In an air-driven gripper, a wedge moves down 50 mm between two rollers and so closes the jaws. It must spread each roller by at least 10 mm over that stroke and press on each with at least 3.5 kN sideways, from 1,700 N of thrust, 1,870 N at most. The rollers are hardened, 32 mm in diameter and 29 mm wide; at the start their centres lie 90 mm below the wedge's top and 29.5 mm either side of its axis. They turn with bronze bushes on 12 mm pins in the jaws' levers, which pivot 88 mm lower and 65.5 mm further out, so the rollers also rise as they spread. Guide cheeks 50.2 mm apart hold its upper end. A 16 mm push rod enters the top and drives it through a loose-fitting 8 mm cross pin, 17 mm down. A 12 mm guide stem is pressed 20 mm into the bottom. Oil and fine chips get in. We make 50 a year.

Spread and force pull the flank angle opposite ways. The rollers rise 6.6 mm while they spread by 10, so 56.6 mm of flank can pass them, and that needs at least 10.0°. Friction of 0.1 in the bushes acts like a steeper flank, by atan(0.1 × 12/32) = 2.15°, so 3.5 kN allows at most 11.5°.

So the flanks stand at 11° and start 29 mm below the top. Each roller gets 1,700/(2 tan 13.15°) = 3.64 kN and spreads by 11.1 mm over the full stroke. At 12° it would get only 1,700/(2 tan 14.15°) = 3.37 kN, which is 0.13 kN too little. If those flanks started 34 mm below the top, it would also run off them after 45 mm of stroke, onto the parallel head, where the wedge no longer spreads it.

The jaws meet the workpiece when each roller has spread by 9.6 mm, which takes 43 mm of stroke; at 12° it would take 39. The gripper's designer is asked to set the cylinder's switch, which reports the grip, 4 mm lower to suit.

The top 29 mm is parallel and 50 mm wide, with 0.1 mm to each cheek. The flanks then run down to 104 mm, so the rollers start 17 mm above their lower ends. There the wedge is still 20.8 mm wide, which leaves 4.4 mm beside the stem's hole.

At 11° and with no friction at all, a roller presses with up to 4.9 kN along a 29 mm line, about 620 MPa of contact pressure. So it is milled from tempered 42CrMo4 and induction-hardened on the flanks only. Both ends stay soft for the pressed pin and stem; the stem's bore is reamed last, after hardening has moved things. The push rod's hole is 18 mm, which lets the rod float and keeps side load off the cylinder.

CAD program (build123d, mm):

```python
"""Wedge, drawn with Y up: its top lies on y = 0, its axis on x = z = 0, and the rollers stand to either side along X."""

import math
from collections import namedtuple
from functools import cache
from build123d import *

LEAD = 0.8  # lead-in chamfers
DOWEL_FIT = 0.03  # a hole that holds its dowel fast is reamed under size
HOOD_ROOF = -22
AIR_L = 99
AIR_ROD = 16
AIR_NOSE = 8
PUSHER_L = 22
PUSHER_FLOAT = 1
CROSS_PIN = (8, 40)
CROSS_PIN_DOWN = 17
WEDGE_TOP, WEDGE_HEAD, WEDGE_L, WEDGE_DEG, WEDGE_T, WEDGE_GAP = 25, 29, 104, 11, 29, 4
WEDGE_STEM = (12, 90)
WEDGE_STEM_IN = 20


def mirrored(half):
    """A whole outline from its right half."""
    return [*half, *((-x, y) for x, y in reversed(half) if x)]


WEDGE_Z, PUSHER_Z = HOOD_ROOF - AIR_L - WEDGE_GAP, HOOD_ROOF - AIR_L - AIR_NOSE - PUSHER_L
LEFT = (-1, 0, 0)
REAR = (0, 1, 0)
FRONT = (0, -1, 0)
Drilled = namedtuple("Drilled", "at along d depth tap thread ream sink", defaults=(0, 0, False, 0))


def drilled(d, depth, spots, sink=0):
    return [Drilled(at, along, d, depth, sink=sink) for at, along in spots]


def reamed(d, depth, spots):
    return [Drilled(at, along, d, depth, ream=True, sink=d + 2 * LEAD) for at, along in spots]


def spun(profile):
    """A solid of revolution about Z, from (radius, z) corners."""
    with BuildPart() as solid:
        with BuildSketch(Plane.XZ):
            Polygon(*profile, align=None)
        revolve(axis=Axis.Z)
    return solid.part


def drill(holes):
    """Cuts holes with their threads, countersinks and drill points."""
    tools = []
    for h in holes:
        r = (h.tap or h.d) / 2
        mouth = [(h.sink / 2, 0), (r, h.sink / 2 - r)] if h.sink else [(r, 0)]
        thread = [(r, h.thread), (h.d / 2, h.thread)] if h.tap else []
        tools.append(Plane(origin=h.at, z_dir=h.along) * spun([(0, 0), *mouth, *thread, (h.d / 2, h.depth), (0, h.depth + 0.3 * h.d)]))
    add(tools, mode=Mode.SUBTRACT)


def corners_of(sketch):
    """The vertices at which an outline is not smooth."""
    sharp = []
    for v in sketch.vertices():
        ways = [e.tangent_at(t) for e in sketch.edges() for t in (0, 1) if (e.position_at(t) - Vector(v)).length < 1e-4]
        if abs(ways[0].dot(ways[-1])) < 0.995:
            sharp.append(v)
    return sharp


def outline(points, circles=(), blend=0):
    """A sketch of a polygon and circles (x, y, r), with its corners blended."""
    turn = sum(a[0] * b[1] - b[0] * a[1] for a, b in zip(points, [*points[1:], points[0]]))
    middle = sum((Vector(p) for p in points), Vector()) / len(points)
    with BuildSketch() as sketch:
        Polygon(*(points if turn > 0 else points[::-1]), align=None)
        for x, y, r in circles:
            with Locations(Pos(x, y) * Rot(0, 0, math.degrees(math.atan2(middle.Y - y, middle.X - x)))):
                Circle(r)
        if blend:
            fillet(corners_of(sketch), blend)
    return sketch.sketch


WEDGE_HOLES = [
    *drilled(AIR_ROD + 2 * PUSHER_FLOAT, WEDGE_Z - PUSHER_Z + 2, [((0, 0, 0), FRONT)]),
    *reamed(CROSS_PIN[0] - DOWEL_FIT, 2 * WEDGE_TOP + 2, [((WEDGE_TOP, -CROSS_PIN_DOWN, 0), LEFT)]),
    *reamed(WEDGE_STEM[0], WEDGE_STEM_IN + 1, [((0, -WEDGE_L, 0), REAR)]),
]


def wedge_side():
    return outline(mirrored([(WEDGE_TOP - (WEDGE_L - WEDGE_HEAD) * math.tan(math.radians(WEDGE_DEG)), -WEDGE_L), (WEDGE_TOP, -WEDGE_HEAD), (WEDGE_TOP, 0)]), blend=2)


@cache
def make_wedge():
    with BuildPart() as wedge:
        extrude(wedge_side(), WEDGE_T / 2, both=True)
        drill(WEDGE_HOLES)
    return wedge.part


result = make_wedge()
```
